Design the screw closure for a glass reagent bottle. It presses a liner on the rim, and its first opening must leave a permanent, visible sign within one turn.

- Neck, measured down from the rim: thread 44 mm across, 4.23 mm pitch, right-hand, from 2 to 8.5 mm; 41.6 mm across elsewhere.
- Locking bead on the neck: 44.8 mm across, sloped above up to 10.5 mm, flat underside at 13.7 mm.
- Shoulder: 22.7 mm down at 22.4 mm radius, falling outward at 20 degrees.
- Liner: foam disc, 42.3 x 2 mm, held in the closure; the rim sinks 0.6 mm into it.
- Screwed on by machine at 2.4 N m; opened by hand at up to 1.5 N m, at 5 to 40 °C.
- 1,000,000 a year. Tools have two side sliders at most, and no separate seal can be added after capping.

With no later sealing step, the sign of opening has to come with the cap. Cap and tear-off band are therefore one polypropylene injection moulding.

Four flaps, folded up on 0.4 mm hinges, lean inward to a 43 mm circle. The bead swings them aside at capping, then they stand 0.5 mm under it with 0.9 mm of overlap. That gap is less than the liner's 0.6 mm squeeze, so they catch before the seal opens, as long as the foam springs back almost fully. Eight bridges, 0.3 mm thick at the lip, then yield at about 8 x 0.165 mm² x 35 MPa = 46 N, and tear. Pads 0.3 mm under the lip spare them at capping.

The bridges are triangular, with flanks at 61 degrees, so two sliders can leave them. Twelve ribs in the lip stop the cap turning while the threaded core unscrews. The liner seat is 42 mm across: it grips the disc by 0.15 mm a side and lets the core out. Two hundred fine flutes and a thumb step give grip.

The model, in FreeCAD:

```python
"""Cap, head up. Heights are from the lower edge of its lip, 12.4 mm below the bottle's rim;
only BOTTLE_H (the rim), THREAD_Z (the thread's lower end), LINER_Z (the liner's underside)
and CAP_Z (the lip's lower edge) are from the bottle's foot."""

import math
import FreeCAD as App
import Part
from FreeCAD import Vector

BOTTLE_H = 112.5
THREAD_D = 44
THREAD_Z = 104
BEAD_R = 22.4
LINER_T = 2
SQUEEZE = 0.6
SEAT_R = 21  # the minor radius of the cap's thread, so that nothing traps the unscrewing core
SEAT_LEAD_IN = 0.6
CAP_R = 24.8
CAP_H = 16
CAP_EDGE_R = 1.8
KNURL_Z = 10.8
KNURL_COUNT = 200
KNURL_DEPTH = 0.15
FLUTE_R = 0.4
GROOVE_W = 1.2
GROOVE_DEPTH = 0.6
FLARE_Z = 5
LIP_R = 25.7
LIP_H = 3
LIP_EDGE_R = 0.7
TAB_R = 26.3
TAB_H = 6
TAB_ARC = 36
TOP_T = 2.2
DRAFT = 1
LIP_BORE = 23.2
THREAD_LEAD_IN = 0.7
DOG_COUNT = 12
DOG_R = 22.2
DOG_W = 1.2
DOG_Z = 2.4
BAND_H = 6.2
BAND_R = 24.3
WAIST_R = 24.2
WAIST_H = 3.4
FOOT_R = 24.6
BAND_T = 0.7
GAP = 1.8  # under the lip
FLAP_COUNT = 4
FLAP_W = 6
FLAP_T = 0.75
HINGE_T = 0.4
CATCH = 0.9  # overlap under the locking bead
BRIDGE_ANGLE = 30  # from the middle of the flap
BRIDGE_NECK = 0.3  # thickness at the lip
BRIDGE_ROOT = 0.7  # thickness at the band
BRIDGE_FLANK = 61  # half the angle of the triangular section, which two sliders can leave
PAD_W = 6
PAD_GAP = 0.3
TAPER = math.tan(math.radians(DRAFT))
THREAD_R = THREAD_D / 2
CEILING = CAP_H - TOP_T
SEAT_Z = CEILING - LINER_T
LINER_Z = BOTTLE_H - SQUEEZE
CAP_Z = LINER_Z + LINER_T - CEILING
THREAD_START = THREAD_Z - CAP_Z
FOOT_Z = -GAP - BAND_H
WAIST_Z = FOOT_Z + WAIST_H
BAND_BORE = WAIST_R - BAND_T
FOOT_BORE = FOOT_R - BAND_T
HINGE_Z = FOOT_Z + HINGE_T
TIP_R = BEAD_R - CATCH
CAP_OUTSIDE = [
    (0, 0), (LIP_R, 0, LIP_EDGE_R), (LIP_R, LIP_H, 2), (CAP_R, FLARE_Z, 3),  # lip
    (CAP_R, KNURL_Z - GROOVE_W, 0.3), (CAP_R - GROOVE_DEPTH, KNURL_Z - GROOVE_W * 0.75, 0.3), (CAP_R - GROOVE_DEPTH, KNURL_Z, 0.3),  # groove
    (CAP_R, KNURL_Z), (CAP_R - (CAP_H - KNURL_Z) * TAPER, CAP_H, CAP_EDGE_R), (0, CAP_H),  # head
]
BAND_OUTSIDE = [(0, FOOT_Z), (FOOT_R, FOOT_Z, 0.3), (WAIST_R, WAIST_Z, 6), (BAND_R, -GAP), (0, -GAP)]
CAP_ROOM = [
    (0, FOOT_Z), (FOOT_BORE, FOOT_Z), (BAND_BORE, WAIST_Z), (BAND_BORE - (BAND_H - WAIST_H) * TAPER, -GAP),  # band
    (LIP_BORE, 0), (LIP_BORE - THREAD_START * TAPER, THREAD_START - THREAD_LEAD_IN, 0.6),  # lip
    (THREAD_R, THREAD_START), (THREAD_R, SEAT_Z),  # R3/45 thread; it runs on past the neck's by all that is left of the liner
    (SEAT_R, SEAT_Z + SEAT_LEAD_IN), (SEAT_R, CEILING, 0.2), (0, CEILING),  # liner's seat
]
FLAP_SECTION = [
    (BEAD_R, FOOT_Z, 0.3), (FOOT_BORE + 0.05, FOOT_Z), (FOOT_BORE + 0.05, HINGE_Z), (BEAD_R + FLAP_T, HINGE_Z),  # hinge
    (TIP_R + FLAP_T, -GAP), (TIP_R, -GAP), (BEAD_R, HINGE_Z),  # a ramp that rides over the locking bead, and a square end that holds under it
]
DOG_SECTION = [(DOG_R, DOG_Z), (LIP_BORE, DOG_Z), (LIP_BORE, THREAD_START), (DOG_R, THREAD_START)]
ORIGIN = Vector(0, 0, 0)
AXIS = Vector(0, 0, 1)


def half_section(points):
    """A half section in the XZ plane, with its corners rounded."""
    corners = [Vector(point[0], 0, point[1]) for point in points]
    bends = []
    for i, (r, z, *corner) in enumerate(points):
        point = corners[i]
        if not corner:
            bends.append((point, None, point))
            continue
        radius = corner[0]
        back = (corners[i - 1] - point).normalize()
        ahead = (corners[(i + 1) % len(corners)] - point).normalize()
        half = back.getAngle(ahead) / 2
        start = point + back * (radius / math.tan(half))
        end = point + ahead * (radius / math.tan(half))
        middle = point + (back + ahead).normalize() * (radius / math.sin(half) - radius)
        bends.append((start, middle, end))
    edges = []
    for i, (start, middle, end) in enumerate(bends):
        edges.append(Part.LineSegment(bends[i - 1][2], start).toShape())
        if middle is not None:
            edges.append(Part.Arc(start, middle, end).toShape())
    return Part.Face(Part.Wire(edges))


def turned(points):
    """A full turn of a half section."""
    return half_section(points).revolve(ORIGIN, AXIS, 360)


def around(shape, count, start=0):
    """Copies of a shape, evenly spaced about the Z axis."""
    return [shape.rotated(ORIGIN, AXIS, start + i * 360 / count) for i in range(count)]


def lug(points, width):
    """A short arc of a half section, centred on +X."""
    arc = math.degrees(width / BAND_BORE)
    return half_section(points).rotated(ORIGIN, AXIS, -arc / 2).revolve(ORIGIN, AXIS, arc)


def bridge():
    """A post on +X that tapers from the band to the lip; the bore trims its inner side."""
    sections = []
    for z, r, thickness in [(-GAP, BAND_BORE, BRIDGE_ROOT), (0, LIP_BORE, BRIDGE_NECK)]:
        half = 2 * thickness * math.tan(math.radians(BRIDGE_FLANK))
        tip = Vector(r + thickness, 0, z)
        sections.append(Part.makePolygon([tip, Vector(r - thickness, half, z), Vector(r - thickness, -half, z), tip]))
    return Part.makeLoft(sections, True)


def folded_flap():
    """A flat strip on +X that leans inward from its hinge at the band's foot."""
    section = half_section(FLAP_SECTION).translated(Vector(0, -FLAP_W / 2, 0))
    return section.extrude(Vector(0, FLAP_W, 0))


flaps = True

post, flap, dog = bridge(), folded_flap(), lug(DOG_SECTION, DOG_W)
cap = turned(CAP_OUTSIDE)

# thumb tab: a ramp that grows out of the skirt, whose step is pushed to tighten the cap
root = App.Rotation(AXIS, -TAB_ARC).multVec(Vector(CAP_R - 0.1, 0, LIP_EDGE_R))
middle = App.Rotation(AXIS, -TAB_ARC / 2).multVec(Vector((CAP_R + TAB_R) / 2, 0, LIP_EDGE_R))
step = Vector(TAB_R, 0, LIP_EDGE_R)
inner = Vector(0, TAB_R * TAPER, LIP_EDGE_R)
outline = Part.Wire([
    Part.Arc(root, middle, step).toShape(),
    Part.LineSegment(step, inner).toShape(),
    Part.LineSegment(inner, root).toShape(),
])
tab = Part.Face(outline).extrude(Vector(0, 0, TAB_H - LIP_EDGE_R))

# tamper band, with its pads and bridges
band = turned(BAND_OUTSIDE)
pad = Part.makeBox(PAD_W, PAD_W, GAP - PAD_GAP, Vector(BAND_R - PAD_W / 2, -PAD_W / 2, -GAP))
pad = pad.common(Part.makeCylinder(BAND_R, GAP - PAD_GAP, Vector(0, 0, -GAP)))
parts = [tab, band] + around(pad, FLAP_COUNT)
for side in (-1, 1):
    parts += around(post, FLAP_COUNT, side * BRIDGE_ANGLE)
cap = cap.multiFuse(parts).removeSplitter()

# inside, with the flaps and ribs
cap = cap.cut(turned(CAP_ROOM))
ribs = around(dog, DOG_COUNT, 180 / DOG_COUNT)
if flaps:
    ribs += around(flap, FLAP_COUNT)
cap = cap.multiFuse(ribs).removeSplitter()

# knurl: round flutes that lean with the draft
flute_h = CAP_H - KNURL_Z
flute = Part.makeCylinder(FLUTE_R, flute_h, Vector(0, 0, -flute_h / 2))
flute.rotate(ORIGIN, Vector(0, 1, 0), -DRAFT)
flute.translate(Vector(CAP_R + FLUTE_R - KNURL_DEPTH, 0, (KNURL_Z + CAP_H - 1) / 2))
cap = cap.cut(around(flute, KNURL_COUNT)).removeSplitter()

result = cap
Part.show(result)
```
